A pallet runs against two rollers, and this lever passes the push to a damper, then to a fixed stop. Origin: its pivot, lever pressed home; +y is the pallet's direction.

- Pivot pin 10 mm in bushes 10 x 12 x 7, between ears 25.6 mm apart.
- Roller axle 8 mm at y -6, z 44; a 20 x 10 roller outside each flank.
- Damper pin, 12 mm, upright at y 29: top at z -9 when home, 10.2 mm higher at rest, 20 degrees forward. It carries 2.2 kN in normal use and 5.5 kN at worst, with cold oil.
- Stop: a ring round that pin, 16 to 34 mm across, at z -9.
- Folded 90 degrees forward, the lever rests on a floor 14 mm below the pivot. When a pallet holds the rollers' tops 33 mm above the pivot, nothing may stand higher.
- A spring coil, 14.4 mm across and 9.2 wide, sits on the pin and pushes the lever back up.
- Options: a lock pin at radius 16 on the flanks; a sensor below the left flank.
- 5,000 N at the rollers. 1,500 a year.

Pocket, eyes and curved tail suit an investment casting. I choose 42CrMo4, quenched and tempered, because the stop answers 5,000 N with up to 5,000 x 44 / 30.4 = 7.2 kN.

The lever is 25 mm wide. A pocket 10.5 mm wide holds the spring and leaves cheeks of 7.25 mm, each reamed to 12 mm for a bush. A web ties them together above the pocket.

Under the tail, a heel of radius 12 rolls on the damper's pin. Its contact moves from 27.5 to 30.4 mm behind the pivot, so it stays near the pin's middle. 2.2 kN on about 11 mm gives nearly 0.8 GPa, and 5.5 kN gives 1.2 GPa, so the heel is hardened to 52 HRC. The flat behind it lands on the ring.

The tail ends at 39 mm and thins to 4 mm, which keeps it under a passing pallet. The front, 14 mm ahead of the pivot, meets the floor when folded.

Shallow tracks on the flanks and a nose on the left serve lock and sensor.

The model, in CadQuery:

```python
"""Lever."""

import math
import cadquery as cq

CAST_R, CAST_FILLET, CAST_CORNER = 1, 0.8, 1.2  # investment castings: edges, inside corners, least corner of an outline
LATCH_RADIUS = 16
LEVER_W, POCKET_W, LEVER_GAP, EYE_GAP, EYE_FROM, EYE_TO = 25, 10.5, 11.5, 10.5, 36.5, 38.5
ROLLER_AT, AXLE_D = (-6, 44), 8
LEVER_END_R, HUB_R, LEVER_BLEND = 8, 11, 2.5
LEVER_FRONT = ROLLER_AT[0] - LEVER_END_R
LEVER_CHIN, LEVER_THROAT = 9, (-9.5, 3)
LEVER_NECK, WEB_UNDER, WEB_TOP = (3, 33), 26.5, 30
TAIL_END, TAIL_UNDER, TAIL_T = 39, -9, 4  # while a pallet holds the rollers' tops 33 to 37 above the pivot, the tail stays lower
HEEL_AT, HEEL_R, HEEL_RELIEF, WAIST, WAIST_R = 30.4, 12, 25, -5, 10  # the heel bears on the damper's pin along a line, the flat behind it lands on the stop ring
HEEL = (HEEL_AT, TAIL_UNDER + HEEL_R)
HEEL_START = (HEEL_AT - HEEL_R * math.sin(math.radians(HEEL_RELIEF)), HEEL[1] - HEEL_R * math.cos(math.radians(HEEL_RELIEF)))
WAIST_END = (HEEL_START[0] - (WAIST - HEEL_START[1]) / math.tan(math.radians(HEEL_RELIEF)), WAIST)
POCKET_STEP, POCKET_BACK, POCKET_TOP = 3, 12, 18
NOSE = [(-11.8, -4.5), (-7, -11.6)]  # on the left cheek, for the lever sensor
TRACK_W, TRACK_DEEP, TRACK_FROM, TRACK_TO, TRACK_R, DETENT_D, DETENT_DEEP = 6, 0.8, 10, 115, 0.6, 4, 3  # track of the optional lock's pin
LEVER_BUSH_OD = 12


def polar(radius, angle, centre=(0, 0)):
    """The point of a circle at an angle in degrees."""
    return (centre[0] + radius * math.cos(math.radians(angle)), centre[1] + radius * math.sin(math.radians(angle)))


def mirrored(right):
    """The corners of a whole outline from those of its right half."""
    return right + [(-x, y) for x, y in right[::-1]]


def touch(centre, radius, point, way):
    """The angle at which a straight flank from a point runs into a circle; way is 1 anticlockwise, -1 clockwise."""
    return math.degrees(math.atan2(point[1] - centre[1], point[0] - centre[0]) + way * math.acos(radius / math.dist(centre, point)))


def corners_at(body, *points):
    """The edges across the lever that stand on points of its side view."""
    return body.edges("|X").filter(lambda e: any(math.dist(p, (e.Center().y, e.Center().z)) < 1e-5 for p in points))


def lever_half(width, nose):
    """One half of the lever, drawn as seen from the right."""
    chin, toe, tip = (LEVER_FRONT, LEVER_CHIN), (TAIL_END, TAIL_UNDER), (TAIL_END, TAIL_UNDER + TAIL_T)

    # the round end, between its two straight flanks
    start = touch(ROLLER_AT, LEVER_END_R, LEVER_NECK, 1)
    sweep = (touch(ROLLER_AT, LEVER_END_R, chin, -1) - start) % 360

    # where the throat and the waist meet the hub
    flank = math.atan2(LEVER_THROAT[1] - chin[1], LEVER_THROAT[0] - chin[0])
    offset = math.cos(flank) * chin[1] - math.sin(flank) * chin[0]
    throat = math.degrees(flank + math.pi - math.asin(offset / HUB_R))
    waist = 360 + math.degrees(math.asin(WAIST / HUB_R))
    blends = [polar(HUB_R, throat), polar(HUB_R, waist), chin, tip]

    side = (
        cq.Workplane("YZ")
        .moveTo(*polar(LEVER_END_R, start, ROLLER_AT))
        .threePointArc(polar(LEVER_END_R, start + sweep / 2, ROLLER_AT), polar(LEVER_END_R, start + sweep, ROLLER_AT))
        .lineTo(*chin)
        .lineTo(*polar(HUB_R, throat))
    )
    hub_from = throat
    if nose:
        first, last = (touch((0, 0), HUB_R, corner, way) % 360 for corner, way in zip(NOSE, (-1, 1)))
        side = (
            side.threePointArc(polar(HUB_R, (throat + first) / 2), polar(HUB_R, first))
            .lineTo(*NOSE[0])
            .lineTo(*NOSE[1])
            .lineTo(*polar(HUB_R, last))
        )
        hub_from = last
        blends += NOSE
    half = (
        side.threePointArc(polar(HUB_R, (hub_from + waist) / 2), polar(HUB_R, waist))
        .lineTo(*WAIST_END)
        .lineTo(*HEEL_START)
        .threePointArc(polar(HEEL_R, -90 - HEEL_RELIEF / 2, HEEL), (HEEL_AT, TAIL_UNDER))
        .lineTo(*toe)
        .lineTo(*tip)
        .lineTo(*LEVER_NECK)
        .close()
        .extrude(width)
    )
    half = corners_at(half, *blends).fillet(LEVER_BLEND)
    half = corners_at(half, toe).fillet(CAST_CORNER)
    half = corners_at(half, LEVER_NECK).fillet(LEVER_END_R)
    return corners_at(half, WAIST_END).fillet(WAIST_R)


def lever_hollows():
    """The torsion spring's pocket and the gap between the eyes: what one slide of the wax die forms."""
    pocket = (
        cq.Workplane("YZ", origin=(-POCKET_W / 2, 0, 0))
        .polyline([(2 * LEVER_FRONT, -2 * HUB_R), (POCKET_BACK, -2 * HUB_R), (POCKET_BACK, POCKET_TOP), (POCKET_STEP, WEB_UNDER), (2 * LEVER_FRONT, WEB_UNDER)])
        .close()
        .extrude(POCKET_W)
        .edges()
        .fillet(CAST_FILLET)
    )
    gap = (
        cq.Workplane("XZ", origin=(0, POCKET_BACK, 0))
        .polyline(mirrored([(LEVER_GAP / 2, WEB_TOP), (LEVER_GAP / 2, EYE_FROM), (EYE_GAP / 2, EYE_TO), (EYE_GAP / 2, ROLLER_AT[1] + 2 * LEVER_END_R)]))
        .close()
        .extrude(POCKET_BACK - 2 * LEVER_FRONT)
    )
    gap = gap.edges("|Y").edges("not(<Z or >Z)").fillet(LEVER_BLEND)
    gap = gap.edges("|Y").edges("<Z or >Z").fillet(CAST_FILLET)
    return pocket, gap


def lock_track():
    """The track and its detent, about a cheek at x = 0."""
    inner, outer, middle = LATCH_RADIUS - TRACK_W / 2, LATCH_RADIUS + TRACK_W / 2, (TRACK_FROM + TRACK_TO) / 2
    track = (
        cq.Workplane("YZ", origin=(-TRACK_DEEP, 0, 0))
        .moveTo(*polar(outer, TRACK_FROM))
        .threePointArc(polar(outer, middle), polar(outer, TRACK_TO))
        .tangentArcPoint(polar(inner, TRACK_TO), relative=False)
        .threePointArc(polar(inner, middle), polar(inner, TRACK_FROM))
        .tangentArcPoint(polar(outer, TRACK_FROM), relative=False)
        .close()
        .extrude(2 * TRACK_DEEP)
        .faces("<X or >X")
        .edges()
        .fillet(TRACK_R)
    )
    detent = (
        cq.Workplane("YZ", origin=(-DETENT_DEEP, 0, 0))
        .moveTo(*polar(LATCH_RADIUS, TRACK_FROM))
        .circle(DETENT_D / 2)
        .extrude(2 * DETENT_DEEP)
        .faces("<X or >X")
        .edges()
        .fillet(TRACK_R)
    )
    return track.union(detent)


def lever_casting():
    """The lever without its two bores."""
    lever = lever_half(-LEVER_W / 2, nose=True).union(lever_half(LEVER_W / 2, nose=False))
    for hollow in lever_hollows():
        lever = lever.cut(hollow)
    lever = lever.faces("<X or >X").edges().fillet(CAST_R)
    track = lock_track()
    for x in (-LEVER_W / 2, LEVER_W / 2):
        lever = lever.cut(track.translate((x, 0, 0)))
    return lever


bores = (
    cq.Workplane("YZ", origin=(-LEVER_W, 0, 0))
    .circle(LEVER_BUSH_OD / 2)
    .moveTo(*ROLLER_AT)
    .circle(AXLE_D / 2)
    .extrude(2 * LEVER_W)
)

result = lever_casting().cut(bores)
```
